The job here is to link the elbow of a hand-guided arm to its forearm roll servo, which sits well behind the elbow axis.

Origin: elbow axis (along y), middle of the elbow servo; z points along the forearm. The horn's face is at y = -14.5 and an idler's at +14.5, free to slide out 0.5. Each is 16 across with four pilots for 2 mm screws on a 12 circle, 3 deep at most. The servo's near end sweeps a 13.8 radius.

The roll servo's axis is at x = -41 and its back at z = 50.5. The case is 23 high, 20 in y, and runs from x = -50.5 to -16.5. It has a 6 mm bore on its axis, four holes for 2 mm screws on 16 x 30, and sockets at x = -31, y = ±8. Three-wire leads run up behind the link.

Joint torque is at most 0.52 N m. An optional spring coil needs a 10 mm seat on the axis out to y = 28, with its leg held at x = -5.5. Yearly need: 200.

Two cheeks grip horn and idler, 29.5 apart over a 29 stack, so the idler closes the gap and tightening bends nothing. Behind the throat they join in a body that reaches back to x = -50, under the roll servo.

From there an 11 mm web rises to a 2.5 mm flange. The screwdriver's ways to the four case screws leave 11.6 between them, so the web passes without being cut. Grooves 5 wide and 6 deep beside it take the leads.

A 4 mm spine runs up the back. Its root stands 0.3 from the servo's case, which a spigot and the four screws hold in place. Its slender upper end stands 0.7 clear and takes no load, but a knock could snap it, so it needs trying on a first print.

The fork is printed in PLA on its plain cheek, which makes the layers run round the corner and along the spine. The other cheek carries a peg and two fingers for the optional spring.

CAD program (CadQuery, mm):

```python
"""Elbow fork."""

import cadquery as cq

ELBOW_OFFSET = 41
SERVO_W, SERVO_L, SERVO_H = 20, 34, 23
SERVO_NEAR = 9.5
SERVO_MID = SERVO_L / 2 - SERVO_NEAR
CASE_PITCH_X, CASE_PITCH_Y = 30, 16
HORN_D, HORN_H, HORN_PCD = 16, 3, 12
JOURNAL_D = 6
SOCKET_X = 10
SOCKET_Y = 8
PLUG_WAY_L, PLUG_WAY_W = 10.5, 4.8  # where a plug is drawn out through a print
SEAT_PLAY = 0.3
SPIGOT_L, SPIGOT_PLAY = 1.25, 0.2
LEAD_IN = 0.5
SCREW_CLEAR, DRIVER_HOLE = 2.3, 4.4
CHEEK_GRIP = 2.25  # 5 mm screws enter 2.75; horn and idler take 3 at most
FLANGE_T = 2.5
FORK_IN = SERVO_H / 2 + HORN_H
FORK_PLAY = 0.5  # one cheek bears on the horn; the idler slides out of its bore by this much to meet the other
CRADLE_H, CRADLE_T, CRADLE_ARC, CRADLE_PLAY = 1.25, 1.1, 120, 0.1  # inside each cheek, round horn and idler
CHEEK_BEVEL = 0.8
FORK_OUT = 18.5
THROAT = 14.5
PEG_D = 10
SERVO_5_FACE = 73.5
ELBOW_HALF, ELBOW_BACK, EAR_W, GROOVE_FLOOR = 10, -50, 8, -44
WEB_HALF, WEB_FRONT, SPINE_T, SPINE_BACK = 5.5, -18.5, 4, -55
SPINE_KEY_H, SPINE_GAP = 2.5, 0.7
ELBOW_PEG_END, FINGER_END, FINGER_TOP, FINGER_ROOT = 28, 29, 15, 22
FINGERS = [(-10, -6.5, 0), (-4.5, -0.5, 8)]  # from x, to x, from z


def box(x, y, z):
    """A block between the given limits."""
    corner, size = [min(v) for v in (x, y, z)], [abs(v[1] - v[0]) for v in (x, y, z)]
    return cq.Workplane("XY", origin=tuple(corner)).box(*size, centered=False)


def screw_holes(seats, grip, reach):
    """Clearance holes under the seats, and the way for head and driver above them."""
    holes = seats.circle(SCREW_CLEAR / 2).extrude(-grip - 0.1)
    return holes.union(seats.circle(DRIVER_HOLE / 2).extrude(reach))


def spigot(origin, bore):
    """A pilot that centres a link in the bore of a servo's back."""
    radius = (bore - SPIGOT_PLAY) / 2
    return cq.Workplane("XY", origin=origin).circle(radius).extrude(SPIGOT_L).faces(">Z").chamfer(LEAD_IN)


def flange(origin, margin):
    """The plate under a servo's back, notched so that its two plugs can be drawn."""
    return (
        cq.Workplane("XY", origin=origin)
        .rect(SERVO_L + 2 * margin, SERVO_W + 2 * margin)
        .extrude(FLANGE_T)
        .edges("|Z")
        .fillet(2)
        .pushPoints([(SOCKET_X - SERVO_MID, s * (SOCKET_Y + 2)) for s in (1, -1)])
        .rect(PLUG_WAY_L, PLUG_WAY_W + 4)
        .cutBlind(FLANGE_T)
    )


def fork_gap(radius, throat):
    """The room between a fork's cheeks, with its throat toward -x. Their inner edges are bevelled, to slide over horn and idler and to wipe a stray wire aside.
    A cradle on each cheek stops and centres the fork on its wheel."""
    faces = {-1: -FORK_IN, 1: FORK_IN + FORK_PLAY}
    seat = HORN_D / 2 + CRADLE_PLAY
    gap = box((-throat, radius + 1), list(faces.values()), (-radius - 1, radius + 1))
    for side, face in faces.items():
        bevel = [
            (face, radius - CHEEK_BEVEL),
            (face + 2 * side * CHEEK_BEVEL, radius + CHEEK_BEVEL),
            (face, radius + CHEEK_BEVEL),
        ]
        round_bevel = cq.Workplane("YZ").polyline(bevel).close().revolve(180, (0, 0, 0), (1, 0, 0))
        straight_bevel = cq.Workplane("YZ").polyline(bevel).close().extrude(-throat)
        gap = gap.union(round_bevel).union(straight_bevel).union(straight_bevel.mirror("XY"))
    for side, face in faces.items():
        cradle = (
            cq.Workplane("XY")
            .polyline([
                (-seat, face),
                (-seat, face - side * CRADLE_H),
                (-seat - CRADLE_T, face - side * CRADLE_H),
                (-seat - CRADLE_T - CRADLE_H, face),
            ])
            .close()
            .revolve(CRADLE_ARC, (0, 0, 0), (0, 1, 0))
            .rotate((0, 0, 0), (0, 1, 0), -CRADLE_ARC / 2)
        )
        gap = gap.cut(cradle)
    return gap


under = SERVO_5_FACE - SERVO_H - FLANGE_T
case_mid = SERVO_MID - ELBOW_OFFSET

# two round-topped ears, with a groove beside each for the leads
groove_half = FORK_OUT - EAR_W
fork = (
    box((ELBOW_BACK, 0), (-FORK_OUT, FORK_OUT), (-ELBOW_HALF, ELBOW_HALF))
    .cut(box((ELBOW_BACK, GROOVE_FLOOR), (-groove_half, groove_half), (-ELBOW_HALF, ELBOW_HALF)))
    .edges("|Z")
    .edges("<X")
    .fillet(EAR_W / 2 - 0.5)
)
fork = fork.union(cq.Workplane("XZ").circle(ELBOW_HALF).extrude(FORK_OUT, both=True))
fork = fork.cut(fork_gap(ELBOW_HALF, THROAT))

web = (
    box((ELBOW_BACK, WEB_FRONT), (-WEB_HALF, WEB_HALF), (-ELBOW_HALF, under))
    .edges("|Z")
    .edges("<X")
    .fillet(2.5)
)
fork = fork.union(web)
fork = fork.union(flange((case_mid, 0, under), 0.5))
fork = fork.union(spigot((-ELBOW_OFFSET, 0, under + FLANGE_T), JOURNAL_D))
fork = fork.union(box((SPINE_BACK, ELBOW_BACK), (-SPINE_T / 2, SPINE_T / 2), (-ELBOW_HALF, under)))
for gap, top in ((SEAT_PLAY, under + FLANGE_T + SPINE_KEY_H), (SPINE_GAP, SERVO_5_FACE)):
    fork = fork.union(
        box((SPINE_BACK, -ELBOW_OFFSET - SERVO_NEAR - gap), (-SPINE_T / 2, SPINE_T / 2), (under, top))
    )

# a mandrel and two fingers for an elbow spring; none is fitted
fork = fork.union(
    cq.Workplane("XZ", origin=(0, FORK_OUT, 0)).circle(PEG_D / 2).extrude(FORK_OUT - ELBOW_PEG_END)
)
for x0, x1, z0 in FINGERS:
    fork = fork.union(box((x0, x1), (FORK_IN + 1.5, FINGER_END), (z0, FINGER_TOP)))
fork = fork.union(
    box((FINGERS[0][0], FINGERS[1][1]), (FORK_IN + 1.5, FINGER_ROOT), (FINGERS[1][2], FINGER_TOP))
)

horn_seats = cq.Workplane(
    cq.Plane((0, -FORK_IN - CHEEK_GRIP, 0), (1, 0, 0), (0, -1, 0))
).polarArray(HORN_PCD / 2, 0, 360, 4)
idler_seats = cq.Workplane(
    cq.Plane((0, FORK_IN + FORK_PLAY + CHEEK_GRIP, 0), (1, 0, 0), (0, 1, 0))
).polarArray(HORN_PCD / 2, 0, 360, 4)
case_seats = cq.Workplane(
    cq.Plane((case_mid, 0, under), (1, 0, 0), (0, 0, -1))
).rarray(CASE_PITCH_X, CASE_PITCH_Y, 2, 2)
fork = fork.cut(screw_holes(horn_seats, CHEEK_GRIP, 20))
fork = fork.cut(screw_holes(idler_seats, CHEEK_GRIP, 20))
fork = fork.cut(screw_holes(case_seats, FLANGE_T, under + ELBOW_HALF))

result = fork
```
